This part ties together the front end of a lift cart, where the fixed wheels and the lifting arms' pivots meet. Positions are from the centreline, the front edge and the top face.
- On top: two rails 25 mm wide, outer faces 186 mm from the centreline, and two pivot brackets centred at 105.5 mm. The rails end 4 mm behind the front edge, against a 4 mm end plate that stands along the whole edge, 36 mm high between the rails, and is welded to both.
- Each bracket pushes forward with 12 kN and pulls up with 2.4 kN. Both act at its pin, 33 mm behind the front edge and 17.5 mm above the top face.
- Underneath: two 100 mm wheels, axle 45 mm behind the front edge and 84 mm below the top face. Each runs between 4 mm uprights whose inner faces are 142 and 182 mm from the centreline. Wheel load is up to 1.3 kN.
- Under each rail a 25 mm square tube arrives from behind and ends 78 mm behind the front edge.
- Indoor workshop, handled by hand. 300 a year.

Bending between the rails decides the section. Take the upward pull first, on the plate alone. Each bracket pulls 68 mm inside the middle of its rail, so the plate bends with 2.4 kN × 68 mm = 163 N m. A flat strip 78 × 5 mm would see about 500 MPa. Folding the rear edge down into a lip 30 mm high overall brings that to about 140 MPa, without thicker stock.

It is laser-cut from 5 mm S355 in the cold-forming grade and folded once, with a 7.5 mm inside radius. It is 372 mm wide, to the rails' outer faces. The lip sits 78 mm behind the front edge, where it also covers the ends of the 25 mm tubes. Its lower corner passes the wheel by about 11 mm.

The forward push also runs out into the rails, and it loads the plate more than the pull does. It bends the plate in its own plane with 12 kN × 68 mm = 816 N m. It also acts 20 mm above the middle of the sheet, so it tips the brackets forward: together with the pull, each bracket lifts the lip with 4.3 kN and presses the end plate down with 1.9 kN. The lip then carries 4.3 kN × 68 mm = 292 N m. Lip, plate and end plate share all this as one Z section, with about 230 MPa at the lip's lower edge; S355 yields at 355 MPa. So the plate holds, but only with the end plate welded on. Everything is welded on, so there are no holes. The cut edges are broken by 0.3 mm for the hands, and the plate is powder coated with the welded base.

The model, in CadQuery:

```python
"""Axle plate. X runs forward from the cart's middle: the front edge is at x = 364, the top face at z = 5."""

import cadquery as cq

PLATE_T = 4
EDGE_BREAK = 0.3
RAIL_L = 720
RAIL_Y = 186
BASE_END = RAIL_L / 2 + PLATE_T
AXLE_PLATE_X, AXLE_PLATE_T, AXLE_PLATE_BEND, AXLE_LIP = 286, 5, 7.5, 30

brushed = True

x = AXLE_PLATE_X + AXLE_PLATE_T + AXLE_PLATE_BEND
plate = (
    cq.Workplane("XZ")
    .moveTo(BASE_END, 0)
    .lineTo(BASE_END, AXLE_PLATE_T)
    .lineTo(x, AXLE_PLATE_T)
    .tangentArcPoint((AXLE_PLATE_X, -AXLE_PLATE_BEND), relative=False)
    .lineTo(AXLE_PLATE_X, AXLE_PLATE_T - AXLE_LIP)
    .lineTo(AXLE_PLATE_X + AXLE_PLATE_T, AXLE_PLATE_T - AXLE_LIP)
    .lineTo(AXLE_PLATE_X + AXLE_PLATE_T, -AXLE_PLATE_BEND)
    .tangentArcPoint((x, 0), relative=False)
    .close()
    .extrude(RAIL_Y, both=True)
)
if brushed:
    # The edges where the bent sheet's two skins meet its cut outline, not those across its thickness.
    plate = (
        plate.faces("<Y or >Y or >X or <Z")
        .edges()
        .filter(lambda e: e.Length() > AXLE_PLATE_T + 0.01)
        .chamfer(EDGE_BREAK)
    )

result = plate
```
